In each wheel drive of a delivery robot, one shaft links motor, brake, encoder and reducer. Distances run from the inboard face of the bearing housing, positive toward the wheel.

- Bearings: two 6000 (10 × 26 × 8) side by side, 0 to 16 mm; their inner rings are 15 mm outside. The housing's bore behind them is 21 mm.
- Motor's magnet ring: bore 33, from 27 to 49 mm, slid on from the bearing side and bonded.
- Reducer's sun gear: 8 mm bore with a flat 3 mm from the axis, from 67.5 to 78.5 mm.
- Brake disc at −4.5 to −14 mm and encoder magnet at −24.5 to −30.5 mm, both with that same bore.
- The shaft must be held endwise in the bearings, and come out for service.
- Peak torque 2.3 N m, 2,000 rpm.
- Yearly need: 160.

Everything here sits on one axis, so the part is a stepped round, turned from C45 bar.

The bearing seat is 10 mm. A 13 mm shoulder at 16 mm touches only the inner ring, and a circlip in a 9.6 mm groove at the other end holds both bearings against it. With the clip off, the shaft can be pressed out.

The magnet ring's seat is 32.94 mm, which leaves 0.06 mm on the diameter for adhesive. A 35 mm collar at 49 mm stops the ring in its place.

Both ends are 8 mm with a flat 1 mm deep, one for brake and encoder, one for the sun gear. The flats lie on the same side, so they are milled in one set-up. Taken as a 7 mm round, the flatted end sees 16 × 2,300 / (π × 7³) = 34 MPa at peak torque, little for this steel, so it isn't hardened.

The model, in CadQuery:

```python
"""Rotor shaft. z runs toward the wheel, from the wheel's middle plane; the bearing housing's inboard face is at z = ARM_IN = -84.5."""

import cadquery as cq

TRACK = 536
TRAY_W = 344
BUSH_FLANGE = 1.5
PLATE_T = 10
CLIP_GROOVE_D, CLIP_GROOVE_W = 9.6, 1.1  # DIN 471 10 x 1
ARM_IN = TRAY_W / 2 + PLATE_T + BUSH_FLANGE - TRACK / 2
STATOR_L = 18
STATOR_SEAT = -37.5
MAGNET_BORE = 33
ROTOR_D = 10
ROTOR_END_D = 8
ROTOR_BEARING_W = 8
ROTOR_TAIL, ROTOR_NOSE, FLAT = ARM_IN - 30.5, -7, 1

ROTOR_SHOULDER, MAGNET_SEAT, MAGNET_END = ARM_IN + 2 * ROTOR_BEARING_W, STATOR_SEAT + 2, STATOR_SEAT - STATOR_L - 2
ROTOR_TAIL_SIDE = [
    (ROTOR_END_D / 2 - 0.5, ROTOR_TAIL), (ROTOR_END_D / 2, ROTOR_TAIL + 0.5), (ROTOR_END_D / 2, ARM_IN - 3), (ROTOR_D / 2 - 0.4, ARM_IN - 3), (ROTOR_D / 2, ARM_IN - 2.6), (ROTOR_D / 2, ROTOR_SHOULDER),
    (6.5, ROTOR_SHOULDER), (6.5, MAGNET_END), (MAGNET_BORE / 2 - 0.53, MAGNET_END), (MAGNET_BORE / 2 - 0.03, MAGNET_END + 0.5), (MAGNET_BORE / 2 - 0.03, MAGNET_SEAT), (17.5, MAGNET_SEAT), (17.5, MAGNET_SEAT + 2.5),
]
ROTOR_NOSE_SIDE = [(ROTOR_END_D / 2 - 0.5, ROTOR_NOSE), (ROTOR_END_D / 2, ROTOR_NOSE - 0.5), (ROTOR_END_D / 2, ROTOR_NOSE - 13), (6.5, ROTOR_NOSE - 13), (6.5, MAGNET_SEAT + 2.5)]
ROTOR_FLATS = [(ROTOR_TAIL, ARM_IN - 4), (ROTOR_NOSE - 12, ROTOR_NOSE)]  # for brake and encoder, and for the reducer

shaft = (
    cq.Workplane("XZ")
    .polyline([(0, ROTOR_TAIL), *ROTOR_TAIL_SIDE, *ROTOR_NOSE_SIDE[::-1], (0, ROTOR_NOSE)])
    .close()
    .revolve(360, (0, 0, 0), (0, 1, 0))
)

clip_groove = (
    cq.Workplane("XY", origin=(0, 0, ARM_IN - CLIP_GROOVE_W))
    .circle(ROTOR_D / 2 + 1)
    .circle(CLIP_GROOVE_D / 2)
    .extrude(CLIP_GROOVE_W)
)
shaft = shaft.cut(clip_groove)

for z0, z1 in ROTOR_FLATS:
    flat = cq.Workplane("XY", origin=(ROTOR_END_D / 2 - FLAT, 0, z0)).box(
        2 * FLAT, ROTOR_END_D, z1 - z0, centered=(False, True, False)
    )
    shaft = shaft.cut(flat)

result = shaft
```
